Between the two plates of a propeller hub we need a solid distance piece, so that clamping the hub never pinches the folding blades.

All radii are from the shaft's axis. The plates must stand 15.6 mm apart: a 12.4 mm blade eye and two 1.6 mm washers. The shaft's pilot, 9.9 mm in diameter, reaches 4 mm into the piece from the motor's side. Four M4 screws at radius 15 mm, 90° apart, clamp the stack to the motor. The blade eyes are 40 mm across and pivot at radius 41 mm on opposite sides. The blades fold by up to 115°, and their edges then pass about 19.2 mm from the axis, so keep within 38.2 mm overall.

The motor's peak torque is 22 N m, and the hub turns at up to 2,550 rpm in rain and spray. One sits in each of a craft's four propellers: 8,000 a year.

Height matters most here. At 15.6 mm the plates clamp metal and the blades can still turn on their washers. A round disc is balanced by its shape and is simple to turn, so I part it from 6061-T6 bar and drill and anodise it.

I chose 38.1 mm, a standard 1½ inch bar, so the outside needs no turning. It leaves about 1.8 mm of metal outside each 4.5 mm screw hole, and nearly 2 mm to the blade eyes, but only some 0.15 mm to the edge of a fully folded blade. A bar much thinner would break into the holes; a thicker one, even of 40 mm, would stop the blades short of their full fold.

The 10 mm bore centres the disc on the shaft's pilot with 0.1 mm of play. If friction were lost, 22 N m at a radius of 15 mm would put 370 N on each of the four screws. The disc has no pockets, as they would save little and cost a second operation.

The part in CadQuery (millimetres):

```python
"""Hub spacer."""

import cadquery as cq

CLEARANCE = {3: 3.4, 4: 4.5, 5: 5.5, 6: 6.6}
WASHER_T = 1.6
HUB_SCREW_R = 15
PILOT_D = 10
EYE_T = 12.4
HUB_GAP = EYE_T + 2 * WASHER_T

HUB_SPACER_D = 38.1  # bar 1 1/2 in

result = (
    cq.Workplane("XY")
    .circle(HUB_SPACER_D / 2)
    .circle(PILOT_D / 2)
    .extrude(HUB_GAP)
    .faces(">Z")
    .workplane(origin=(0, 0, HUB_GAP))
    .polarArray(HUB_SCREW_R, 45, 360, 4)
    .hole(CLEARANCE[4])
)
```
